Air leaves a Ø104 blower wheel, which turns clockwise seen from the motor, at high speed, and this part must slow it into pressure and lead it back inward to the motor's four Ø21 windows, which lie at 27.5 mm radius. Downward from the underside of the plate it is screwed to, the motor's Ø25.8 spigot reaches 7.8 mm, the wheel's back face lies at 14.1 mm with rivet heads 0.5 mm proud, and the floor of the surrounding Ø130.8 shell lies at 27.4 mm and has to be propped there against up to 175 N. Four M4 screws at 30 mm radius, midway between the windows, have heads Ø8 × 3.1 mm, on spring washers Ø9 × 0.5 mm, that must stay clear of the wheel; the air reaches 80 °C beside hotter motor coils, and 30,000 are made a year.

One disc with vanes on both faces does both jobs. The disc is Ø116 and 2 mm thick, with 1.7 mm to the wheel's back and 1.2 mm to the rivet heads. Air passes round its rim through a ring 7.4 mm wide.

Sixteen guide vanes surround the wheel from 54 to 62 mm radius, 2 mm clear of it. They are 17 mm high, so their ends meet the shell's floor and prop it. Sixteen shares no factor with the wheel's nine blades, so the blades pass the vanes one at a time and not in step.

On the other face eight curved vanes lead the air inward. A hub centres the part on the spigot, and four wells sink the screw heads.

Glass-filled, flame-retardant PBT keeps its stiffness near the coils, where ABS would soften. It is injection moulded, parted at the disc, with 0.6° of draft on the vanes.

CAD program (CadQuery, mm):

```python
"""Diffuser, motor side up.

z = 0 is the disc's upper face, 10.4 mm below the underside of the plate.
PLATE_Z and DIFFUSER_Z are heights above the underside of the shell's floor, below the guide vanes.
"""

import cadquery as cq

DRAFT = 0.6
SHELL_T = 0.6
PLATE_Z = 28
WINDOWS = 4
MOTOR_SCREW_R = 30
MOTOR_SCREW_HOLE = 4.5
DIFFUSER_Z, DIFFUSER_R, DIFFUSER_T = 17.6, 58, 2
GUIDE_VANES, VANE_T, VANE_L, VANE_TIP_R, VANE_ANGLE = 16, 1.6, 28, 62, 27
RETURN_VANES, RETURN_ARC = 8, ((35, 0), (43, 12), (42, 37))
SPIGOT_R = 13
MOTOR_SCREW_PLACES = cq.Workplane("XY").polarArray(
    MOTOR_SCREW_R, 180 / WINDOWS, 360, WINDOWS
)

rise = PLATE_Z - DIFFUSER_Z
diffuser = cq.Workplane("XY").circle(DIFFUSER_R).extrude(-DIFFUSER_T)

# Guide vanes round the impeller; the fan shell seats on their ends
tips = (
    cq.Workplane("XY")
    .transformed(rotate=(0, 0, 180))
    .circle(VANE_TIP_R)
    .extrude(SHELL_T - DIFFUSER_Z, taper=DRAFT)
)
guide_vane = (
    cq.Workplane("XY", origin=(VANE_TIP_R + 0.6, -0.4, 0))
    .transformed(rotate=(0, 0, VANE_ANGLE))
    .center(-VANE_T / 2, VANE_L / 2)
    .rect(VANE_T, VANE_L)
    .extrude(SHELL_T - DIFFUSER_Z, taper=DRAFT)
    .intersect(tips)
)
for i in range(GUIDE_VANES):
    diffuser = diffuser.union(
        guide_vane.rotate((0, 0, 0), (0, 0, 1), i * 360 / GUIDE_VANES)
    )

# Return vanes lead the air in to the motor
return_vane = (
    cq.Workplane("XY")
    .moveTo(*RETURN_ARC[0])
    .threePointArc(*RETURN_ARC[1:])
    .offset2D(VANE_T / 2)
    .extrude(rise, taper=DRAFT)
)
for i in range(RETURN_VANES):
    diffuser = diffuser.union(
        return_vane.rotate((0, 0, 0), (0, 0, 1), i * 360 / RETURN_VANES)
    )

# Hub on the motor's spigot
hub = cq.Solid.makeCone(SPIGOT_R + 1.9, SPIGOT_R + 1.7, rise)
bore = cq.Solid.makeCone(
    SPIGOT_R + 0.15, SPIGOT_R, rise + DIFFUSER_T, pnt=cq.Vector(0, 0, -DIFFUSER_T)
)
diffuser = diffuser.union(cq.Workplane(obj=hub)).cut(cq.Workplane(obj=bore))

# Wells sink the screw heads clear of the impeller
well = cq.Solid.makeCone(6.8, 6.6, rise)
recess = cq.Solid.makeCone(5, 4.8, rise, pnt=cq.Vector(0, 0, -DIFFUSER_T))
diffuser = (
    diffuser.union(MOTOR_SCREW_PLACES.eachpoint(lambda loc: well.moved(loc)))
    .cut(MOTOR_SCREW_PLACES.eachpoint(lambda loc: recess.moved(loc)))
    .cut(MOTOR_SCREW_PLACES.circle(MOTOR_SCREW_HOLE / 2).extrude(rise, both=True))
)

result = diffuser
```
